- First gear of a small robot car's wheel drive, on the motor's shaft.
- Datum: the shaft's free end, on its axis.
- Shaft: 2 mm, with a straight knurl of 12 teeth, 2.04 mm over the peaks, from 4.5 to 0.5 mm before the end.
- Drives a 26-tooth crown gear at 3.25:1, module 0.5. The crown's axis crosses the shaft's at right angles, 4.65 mm beyond the end; its teeth lie 6.1 to 7.1 mm from that axis, with their roots 2.8 mm and their tips 1.75 mm from the shaft's.
- Room: another gear turns 1.45 mm beyond the shaft's end, and a wheel's flat face passes 3.0 mm from the shaft's axis.
- Load: 3.6 mN m at stall, up to 12,500 rpm, both directions, greased.
- It must never creep along the shaft or split.
- 20,000 a year.

A ratio of 3.25 to a 26-tooth crown means 8 teeth, and so few leave little material round a 2 mm shaft. Without profile shift the root would be 0.4 mm from the bore. A shift of 0.5 module raises that to 0.66 mm and removes nearly all undercut, which for 8 teeth would take (17 - 8) / 17 = 0.53. The tips reach 2.6 mm, 0.2 mm short of the crown's roots and 0.4 mm short of the passing wheel.

A thin ring under a hard press would crack in time. The bore is 1.98 mm, a light press of 1% strain, and the knurl takes the torque. But at sharp corners even a lightly pressed ring, which stays in tension, would start to split. So the tooth roots are rounded to a radius of 0.2 mm; the crown's tips still clear them.

Acetal runs quietly and moulds well this small. The outer end is closed, 0.8 mm thick, for two reasons: it stops on the shaft's end, so the pinion can't be pressed too far, and it takes the gate in its middle, so the ring fills without a weld line. It still clears the next gear by 0.65 mm.

The model, in CadQuery:

```python
"""Motor pinion. The origin is the middle of its open end, 4.5 mm before the shaft's free end; z points toward that end."""

import math
import cadquery as cq

MODULE, PRESSURE_ANGLE, BACKLASH = 0.5, 20, 0.1
PINION = (8, 0.5, 0.7, 1.2)
ROOT_R = 0.4 * MODULE  # rounds the tooth roots, where the pressed ring would start to split
PINION_L, PINION_CAP, PINION_GRIP = 4.5, 0.8, 0.02  # its bore's depth; the closed end; a light press (1% strain), as the knurl takes the torque
MOTOR_SHAFT_D = 2


def polar(radius, degrees):
    return radius * math.cos(math.radians(degrees)), radius * math.sin(math.radians(degrees))


def tooth_half_angle(gear, radius):
    """Half of an involute tooth's thickness at that radius, in radians."""
    teeth, shift, *_ = gear
    pitch, pressure = MODULE * teeth / 2, math.radians(PRESSURE_ANGLE)
    there = math.acos(min(1, pitch * math.cos(pressure) / radius))
    thickness = MODULE * (math.pi / 2 + 2 * shift * math.tan(pressure)) - BACKLASH / 2
    return thickness / 2 / pitch + math.tan(pressure) - pressure - math.tan(there) + there


def gear_outline(gear):
    """Spur teeth, one of them on +x."""
    teeth, shift, addendum, dedendum = gear
    root, tip = MODULE * (teeth / 2 + shift - dedendum), MODULE * (teeth / 2 + shift + addendum)
    start = max(root, MODULE * teeth / 2 * math.cos(math.radians(PRESSURE_ANGLE)))
    middle, step = (2 * start + tip) / 3, 360 / teeth

    def at(r, k, side):
        return polar(r, k * step + side * math.degrees(tooth_half_angle(gear, r)))

    outline = cq.Workplane("XY").moveTo(*at(start, 0, -1))
    for k in range(teeth):
        outline = (
            outline.threePointArc(at(middle, k, -1), at(tip, k, -1))
            .lineTo(*at(tip, k, 1))
            .threePointArc(at(middle, k, 1), at(start, k, 1))
            .lineTo(*at(root, k, 1))
            .lineTo(*at(root, k + 1, -1))
            .lineTo(*at(start, k + 1, -1))
        )
    return outline.close()


pinion = gear_outline(PINION).extrude(PINION_L + PINION_CAP)
pinion = pinion.edges("|Z").sort(lambda e: e.Center().Length)[: 2 * PINION[0]].fillet(ROOT_R)

bore = cq.Workplane("XY").circle((MOTOR_SHAFT_D - PINION_GRIP) / 2).extrude(PINION_L)  # stops on the shaft's end
pinion = pinion.cut(bore)
pinion = pinion.edges(cq.selectors.NearestToPointSelector((0, 0, 0))).chamfer(0.15)

result = pinion
```
